- Job: close the mouth of a stator slot, so that no wire can get out towards the rotor, and insulate the coil from the core there.
- Slot, measured from the shaft axis: mouth 1.8 mm wide from radius 36 to 36.8; behind it the slot is 3.1 mm wide, and its flanks open by 10 degrees in all.
- A film liner, 0.25 mm thick, covers the flanks from radius 36.8 outward and stands 3 mm out of both ends of the 96 mm core.
- The wedge is drawn in along the slot together with the coil.
- The rotor turns inside radius 35.4.
- Supply: 600 V link. At least 3 mm along any surface from copper to iron.
- Winding temperature up to 130 °C; varnish follows.
- 360,000 a year.

A flat strip would close the mouth but leave a short path round its edges to the tooth tips. I form the film to a U that opens outward, with its legs inside the liner. Current creeping from the coil must go round a leg's edge and back between the two films, which is more than 3 mm.

PET film, 0.25 mm thick, is cut and folded; it insulates well, takes the varnish and suits 130 °C.

The U's round has an outside radius of 1.4 mm about a centre at radius 37.9, so it touches both lined flanks. The legs reach radius 40.9. The round bulges slightly into the mouth but stops at radius 36.5, short of the bore at 36.

The length is 102 mm, equal to the core and the liner's 3 mm at each end, so the creepage distance also holds where the coil leaves the slot.

The model, in CadQuery:

```python
"""Slot wedge. Closes the slot and laps the liner from inside: the way from copper to iron is 3 mm and more."""

import math
import cadquery as cq

STACK_LEN = 100
REGISTER_H = 2
SLOTS = 36
TOOTH_W = 3.3
SLOT_END = 47
LINER_T, LINER_OUT = 0.25, 3             # the liner runs up to the tooth tips
WEDGE_AT, WEDGE_LAP = 37.9, 3            # the wedge is a U inside it: centre of its round, and the length of its legs
CORE_LEN = STACK_LEN - 2 * REGISTER_H
SLOT_HALF = 180 / SLOTS
SLOT_R = SLOT_END * math.sin(math.radians(SLOT_HALF)) - TOOTH_W / 2


def wedge_radius(inset):
    """Of the round about WEDGE_AT that touches both flanks."""
    return SLOT_R - inset - (SLOT_END - WEDGE_AT) * math.sin(math.radians(SLOT_HALF))


def wedge_flank(inset):
    """One flank of the wedge, parallel to its tooth: where it leaves the round, and where the leg ends."""
    r, a = wedge_radius(inset), math.radians(SLOT_HALF)
    start = (WEDGE_AT - r * math.sin(a), r * math.cos(a))
    end_x = WEDGE_AT + WEDGE_LAP
    return start, (end_x, start[1] + (end_x - start[0]) * math.tan(a))


(xo, yo), (x_end, yo_end) = wedge_flank(LINER_T)
(xi, yi), (_, yi_end) = wedge_flank(2 * LINER_T)

wedge = (
    cq.Workplane("XY", origin=(0, 0, -LINER_OUT))
    .moveTo(x_end, yo_end)
    .lineTo(xo, yo)
    .threePointArc((WEDGE_AT - wedge_radius(LINER_T), 0), (xo, -yo))
    .lineTo(x_end, -yo_end)
    .lineTo(x_end, -yi_end)
    .lineTo(xi, -yi)
    .threePointArc((WEDGE_AT - wedge_radius(2 * LINER_T), 0), (xi, yi))
    .lineTo(x_end, yi_end)
    .close()
    .extrude(CORE_LEN + 2 * LINER_OUT)
)

result = wedge
```
